- Connects one soldered wire to a sliding contact in a mains switch, 10 A. Six per switch, 3,000,000 a year.
- Datum: centre of its slot, at the underside of a plastic floor.
- Floor: 1.5 mm thick, with a collar reaching 1.5 mm below. Slot 4.9 x 0.66 mm, its mouths rounded on the inward side: 0.9 mm radius on top, 0.7 mm below. The terminal is inserted from above.
- Sliding contact: a 0.7 mm edge running lengthwise, 2 mm inward of the slot, 2.2 mm above the datum. On an end terminal it stops 1.6 mm short of the slot's centre, and should be well onto the metal by then.
- Next terminal in the row: 8.4 mm away, with at least 3 mm between them.
- Wire: up to 1.5 mm², hooked on and hand-soldered; pulls or pushes with 20 N.
- Room below the datum: 12 mm.

Three million a year calls for a progressive die: 0.7 mm brass strip, silver-plated for the sliding contact.

The shank is 4.8 mm wide. That puts the contact 0.8 mm inside the edge when it stops, and leaves 3.6 mm to the next terminal. The strip is 0.04 mm thicker than the slot, so it grips before it is fixed.

At the top it bends inward into a pad with a 1.45 mm flat, and the contact's edge runs near the middle of it. Below, two slits free a pair of tangs, which a punch folds under the collar after insertion. Pad and tangs then clasp the floor, one against a pull on the wire and the other against a push.

The eye is 3.6 mm wide, narrower than the shank, so it passes the slot and the punch passes it. Its hole, 1.9 x 3.1 mm, takes the hooked wire. The neck keeps 2 x 0.7 = 1.4 mm² for the current.

CAD program (FreeCAD, mm):

```python
"""Terminal. Origin: the lug's tip. The contact pad and the staked tangs are bent toward +y, and clasp the base's floor."""

from math import pi, sqrt
import FreeCAD as App
import Part
from FreeCAD import Vector

HEIGHT = 20.8
CORNER_R = 0.3
FLANGE_T = 2
SILL_DEPTH = 9.7
BASE_WALL = 1.5
COLLAR_H = 1.5
LUG_T = 0.7
LUG_W, EYE_D, HOLE_W, HOLE_D, NECK_W = 3.6, 4.8, 1.9, 3.1, 2
SHANK_W, PAD_REACH, BEND_R = 4.8, 2.7, 0.9  # the staking punch passes the eye and meets the wider shank
SLIT_W, TANG_R, TANG_FLAT = 0.6, 0.7, 0.6  # the die slits two tangs, which are folded flat under the collar
PAD_FLAT = PAD_REACH - LUG_T / 2 - BEND_R
TANG_L = pi / 2 * (TANG_R + LUG_T / 2) + TANG_FLAT
TANG_W = (SHANK_W - NECK_W) / 2 - SLIT_W
PANEL_Z = HEIGHT - FLANGE_T
BASE_Z = PANEL_Z - SILL_DEPTH
TANG_Z = BASE_Z - COLLAR_H + TANG_R
FLOOR_Z = BASE_Z + BASE_WALL
BEND_Z = FLOOR_Z - BEND_R

X, Y, Z = Vector(1, 0, 0), Vector(0, 1, 0), Vector(0, 0, 1)


def edges_along(shape, axis):
    """Straight edges parallel to axis."""
    return [
        e for e in shape.Edges
        if isinstance(e.Curve, Part.Line) and abs(e.Curve.Direction.dot(axis)) > 0.999
    ]


def prism(curves, direction):
    """Solid from a closed chain of curves."""
    return Part.Face(Part.Wire([c.toShape() for c in curves])).extrude(direction)


def oval(d, width):
    """Eye and hole: circles with two flats."""
    def at(x, z):
        return Vector(x, -LUG_T / 2, EYE_D / 2 + z)

    x = width / 2
    z = sqrt((d / 2) ** 2 - x ** 2)
    body = prism([
        Part.Arc(at(x, z), at(0, d / 2), at(-x, z)),
        Part.LineSegment(at(-x, z), at(-x, -z)),
        Part.Arc(at(-x, -z), at(0, -d / 2), at(x, -z)),
        Part.LineSegment(at(x, -z), at(x, z)),
    ], Y * LUG_T)
    return body.makeFillet(LUG_T / 2, edges_along(body, Y))


def terminal_blank(length):
    """Eye, neck and shank, from the lug's tip along z. The slits end in the shank, on each side of the neck."""
    def at(x, z):
        return Vector(x, -LUG_T / 2, z)

    neck, shank = NECK_W / 2, SHANK_W / 2
    eye_side = LUG_W / 2 - LUG_T / 2
    half = prism([
        Part.LineSegment(at(0, EYE_D / 2), at(neck, EYE_D / 2)),
        Part.LineSegment(at(neck, EYE_D / 2), at(neck, TANG_Z)),
        Part.Arc(at(neck, TANG_Z), at(neck + SLIT_W / 2, TANG_Z + SLIT_W / 2), at(neck + SLIT_W, TANG_Z)),
        Part.LineSegment(at(neck + SLIT_W, TANG_Z), at(shank, TANG_Z)),
        Part.LineSegment(at(shank, TANG_Z), at(shank, length)),
        Part.LineSegment(at(shank, length), at(0, length)),
        Part.LineSegment(at(0, length), at(0, EYE_D / 2)),
    ], Y * LUG_T)
    strip = half.fuse(half.mirror(Vector(0, 0, 0), X)).removeSplitter()
    blank = strip.fuse(oval(EYE_D, LUG_W)).removeSplitter()
    neck_corners = [
        e for e in edges_along(blank, Y)
        if abs(e.CenterOfMass.x) < eye_side and EYE_D / 2 < e.CenterOfMass.z < EYE_D
    ]
    return blank.makeFillet(LUG_T / 2, neck_corners).cut(oval(HOLE_D, HOLE_W))


def folded_strip(x, width, z, radius, flat, corner_r, up):
    """Strip from x to x + width, bent at height z toward +y, up (1) or down (-1), with a flat end."""
    y = LUG_T / 2 + radius
    outer = radius + LUG_T

    def at(dy, dz):
        return Vector(x, y + dy, z + up * dz)

    strip = prism([
        Part.Arc(at(-radius, 0), at(-radius / sqrt(2), radius / sqrt(2)), at(0, radius)),
        Part.LineSegment(at(0, radius), at(flat, radius)),
        Part.LineSegment(at(flat, radius), at(flat, outer)),
        Part.LineSegment(at(flat, outer), at(0, outer)),
        Part.Arc(at(0, outer), at(-outer / sqrt(2), outer / sqrt(2)), at(-outer, 0)),
        Part.LineSegment(at(-outer, 0), at(-radius, 0)),
    ], X * width)
    corners = [e for e in edges_along(strip, Z) if abs(e.CenterOfMass.y - y - flat) < 1e-4]
    return strip.makeFillet(corner_r, corners)


staked = True

tang_x = SHANK_W / 2 - TANG_W
if staked:
    tang = folded_strip(tang_x, TANG_W, TANG_Z, TANG_R, TANG_FLAT, CORNER_R, -1)
else:
    tang = Part.makeBox(TANG_W, LUG_T, TANG_L, Vector(tang_x, -LUG_T / 2, TANG_Z - TANG_L))
    tang = tang.makeFillet(
        CORNER_R, [e for e in edges_along(tang, Y) if e.CenterOfMass.z < TANG_Z - TANG_L / 2]
    )
pad = folded_strip(-SHANK_W / 2, SHANK_W, BEND_Z, BEND_R, PAD_FLAT, LUG_T / 2, 1)

terminal = terminal_blank(BEND_Z).multiFuse([tang, tang.mirror(Vector(0, 0, 0), X), pad]).removeSplitter()

result = terminal
Part.show(result)
```
